- Closes the open back of a steel machine column that houses two 400 W servo motors, valves and hoses.
- Column: 390 mm wide outside, 1,019 high. Lips 26 mm wide run inward along both rear edges, in 4 mm steel that can be tapped.
- Both motors shed their heat into the column. One sits a third of the way up, one in the upper third.
- A steel mounting plate, 116 x 200 mm, will be welded to the outside, 135 mm off centre, from 526 to 726 mm above the lower edge. It gets a 12 mm hole over any screw of the cover that lies under it.
- Comes off for every service of the drives.
- Dusty hall, with the machine moving back and forth. 12 a year.

A flat sheet over 1 m high would drum and show its edges. I fold both long sides forward by 15 mm, which stiffens the sheet and laps it round the column with 1 mm of play each side. Then 2 mm steel is enough. It also takes the weld for the mounting plate and the same paint as the column.

Warm air needs a way in below both motors and out above them. Two fields of ten slots, each slot 100 x 6 mm, lie at 94 and 924 mm up. Each field opens about 59 cm². Whether that keeps the motors cool enough in summer has to be measured. The slots have no filter, so dust comes in with the air and must be cleaned off the motors whenever the cover is off.

Eight M4 screws in two rows, 310 mm apart, meet the column's lips. Their 5.5 mm holes leave play, so the cover goes back on easily. One screw, 175 mm off centre and 664.5 mm up, lies under the mounting plate and is reached through the plate's 12 mm hole. Laser cutting does slots and holes in the flat, before the two bends.

The part in CadQuery (millimetres):

```python
"""Back cover."""

import cadquery as cq

SHEET = 2  # inner bend radius = thickness

COLUMN_W, COLUMN_TOP = 390, 1125
COLUMN_BOTTOM = 106
BACK_FLANGE = 15
VENT_L, VENT_W, VENT_PITCH, VENT_ROWS, VENT_ZS = 100, 6, 14, 5, (200, 1030)  # air for both motors

height = COLUMN_TOP - COLUMN_BOTTOM
side, lip = COLUMN_W / 2 + SHEET, SHEET - BACK_FLANGE

inside = (
    cq.Workplane("XY", origin=(lip, 0, 0))
    .box(-lip, 2 * side - SHEET, height, centered=(False, True, False))
    .edges("|Z and >X")
    .fillet(SHEET)
)
cover = (
    cq.Workplane("XY", origin=(lip, 0, 0))
    .box(BACK_FLANGE, 2 * side + SHEET, height, centered=(False, True, False))
    .edges("|Z and >X")
    .fillet(2 * SHEET)
    .cut(inside)
)

for z in VENT_ZS:
    vents = (
        cq.Workplane("YZ", origin=(0, 0, z - COLUMN_BOTTOM))
        .rarray(VENT_L + 20, VENT_PITCH, 2, VENT_ROWS)
        .slot2D(VENT_L, VENT_W)
        .extrude(SHEET)
    )
    cover = cover.cut(vents)

back_holes = (
    cq.Workplane("YZ", origin=(0, 0, height / 2))
    .rarray(2 * 175, 310, 2, 4)
    .circle(5.5 / 2)
    .extrude(SHEET)
)
cover = cover.cut(back_holes)

result = cover
```
